We need the longer of two bridges that meet at a corner on a zither's top. A bent 2.5 mm steel rod lies on both, centred 11 mm above the top, and 23 strings cross it here.

Measure x along the rod from its corner and y behind it, away from the speaking strings. Strings cross every 13.3 mm, from 6.6 to 299.4 mm along, at 28.5 degrees to the rod, and run toward the corner as they pass behind it. They press down with 20 to 35 N each and descend behind it at up to 10.5 degrees. A 2 mm steel pin beside each string, on the side away from the corner and 5 mm behind the rod, takes up to 115 N sideways; it passes through this piece into a hardwood block below.

At the corner the rod turns 57 degrees toward the speaking strings, with a 5 mm radius on its centre line, and the other bridge begins. On this bridge the rod ends 307 mm from the corner. Tuning pins with their coils start 23 mm behind the rod. The last string's side should look tidy. 2,000 a year.

Maple takes the rod's pressure and holds the pins without splitting. The bridge is 11 mm high, so the rod's centre lies at the top face and the rod sits half sunk in a round groove, held by the strings.

It reaches 4 mm in front of the rod and 13 mm behind, which gives the pins wood on both sides and stays well short of the tuning pins. Pin holes are 1.95 mm: snug on 2 mm pins, but not tight enough to split a narrow strip.

Behind the rod the top falls away at 20 degrees, starting 1.5 mm back. The steepest string clears it by about 0.6 mm near its pin, and by more beyond.

The corner end is mitred at half the 57 degree turn. The far end is trimmed parallel to the last string. The front edge is rounded to R2. Grooving, drilling, mitring and bevelling are all router work; black paint finishes it.

CAD program (CadQuery, mm):

```python
"""Slope bridge.

The rod's corner is at x = 0 and the bridge runs from it toward -x; y points behind the rod, and z = 0 is the zither's top.
Strings and pins are first placed in the zither's own axes: strings along x, numbered from 0 at the bass, which is at -y.
"""

from math import cos, pi, radians, sin, sqrt, tan
import cadquery as cq

NOTES = [41, *range(43, 85)]  # F2, then every semitone from G2 to C6
STRINGS = range(len(NOTES))
STRING_PITCH, WOUND, ON_TOE = 6.35, 15, 20
CORE_D = 0.6
TENSION = 178
TAIL_X = 3
SKEW = 4.5
KNEE_X, KNEE_Y, SLOPE = 511.5, -9.5, 28.5  # where the bridge rod bends
ROD_D, ROD_BEND_R, ROD_ENDS = 2.5, 5, (307, 132)
BRIDGE_FRONT, BRIDGE_BACK, BRIDGE_R = 4, 13, 2  # front and back count from the rod
BRIDGE_H, BEVEL_FROM, BEVEL = 11, 1.5, 20  # the bevel clears the strings on their way down to the pins
BRIDGE_TOP_Y, BRIDGE_END = 138.5, 311
TAIL_ROD_X = 15.5
GUIDE_D, GUIDE_BACK = 2, 5
GUIDE_HOLE = 1.95
SLOPE_RUN = cq.Location((KNEE_X, KNEE_Y, 0), (0, 0, -SLOPE))  # x along the rod, y behind it
KNEE_TURN = 90 - SKEW - SLOPE


def string_y(i):
    return (i - (len(NOTES) - 1) / 2) * STRING_PITCH


def tail_x(y, inward=0):
    return TAIL_X + y * tan(radians(SKEW)) + inward / cos(radians(SKEW))


def rod_x(y, behind=0):
    """Where the bridge rod, or a line behind it, crosses y."""
    lean = radians(90 - SLOPE if y > KNEE_Y else SKEW)
    return KNEE_X - (y - KNEE_Y) * tan(lean) + behind / cos(lean)


def gauge(i):
    """The wire that reaches its note at the common tension; a wound string counts as solid."""
    metres = (rod_x(string_y(i)) - tail_x(string_y(i), TAIL_ROD_X)) / 1000
    hertz = 440 * 2 ** ((NOTES[i] - 69) / 12)
    return round(1000 * sqrt(TENSION / (7850 * pi)) / (metres * hertz), 2)


def wire(i):
    """The steel that lies on the rods and pins."""
    return CORE_D if i < WOUND else gauge(i)


def guide_pin_at(i):
    y = string_y(i) + (GUIDE_D + wire(i)) / 2
    return rod_x(y, GUIDE_BACK), y


GUIDE_PINS = [guide_pin_at(i) for i in STRINGS]


def rod_path(beyond=0):
    """The bridge rod's centre line, from the treble end round the knee, along the slope bridge's x."""
    slope, toe = (length + beyond for length in ROD_ENDS)
    turn = radians(KNEE_TURN)
    bend = ROD_BEND_R * tan(turn / 2)
    return (
        cq.Workplane("XY")
        .moveTo(-slope, 0)
        .lineTo(-bend, 0)
        .tangentArcPoint((bend * cos(turn), -bend * sin(turn)), relative=False)
        .lineTo(toe * cos(turn), -toe * sin(turn))
    )


def make_bridge_rod(beyond=0):
    return (
        cq.Workplane("YZ", origin=(-ROD_ENDS[0] - beyond, 0, 0))
        .circle(ROD_D / 2)
        .sweep(rod_path(beyond))
    )


def bridge_corners():
    """The plan of the slope bridge: mitred at the knee; it ends along the top string."""
    mitre = tan(radians(KNEE_TURN / 2))
    front, back = -BRIDGE_FRONT, BRIDGE_BACK
    rise, tip, slope = BRIDGE_TOP_Y - KNEE_Y, -BRIDGE_END, radians(SLOPE)
    return [(tip, front), (front * mitre, front), (back * mitre, back),
            ((back * cos(slope) - rise) / sin(slope), back), (tip, (rise + tip * sin(slope)) / cos(slope))]


def bridge_holes():
    return [(SLOPE_RUN.inverse * cq.Location((x, y, 0))).toTuple()[0][:2] for x, y in GUIDE_PINS[ON_TOE:]]


groove = make_bridge_rod(BRIDGE_BACK).translate((0, 0, BRIDGE_H))

bevel_end = BRIDGE_BACK + 1
bevel = (
    cq.Workplane("YZ")
    .polyline([
        (BEVEL_FROM, BRIDGE_H),
        (bevel_end, BRIDGE_H - (bevel_end - BEVEL_FROM) * tan(radians(BEVEL))),
        (bevel_end, BRIDGE_H),
    ])
    .close()
    .extrude(BRIDGE_END + 1, both=True)
)

result = (
    cq.Workplane("XY")
    .polyline(bridge_corners())
    .close()
    .extrude(BRIDGE_H)
    .faces(">Z")
    .edges("<Y")
    .fillet(BRIDGE_R)
    .cut(groove)
    .copyWorkplane(cq.Workplane("XY", origin=(0, 0, BRIDGE_H)))
    .pushPoints(bridge_holes())
    .hole(GUIDE_HOLE)
    .cut(bevel)
)
```
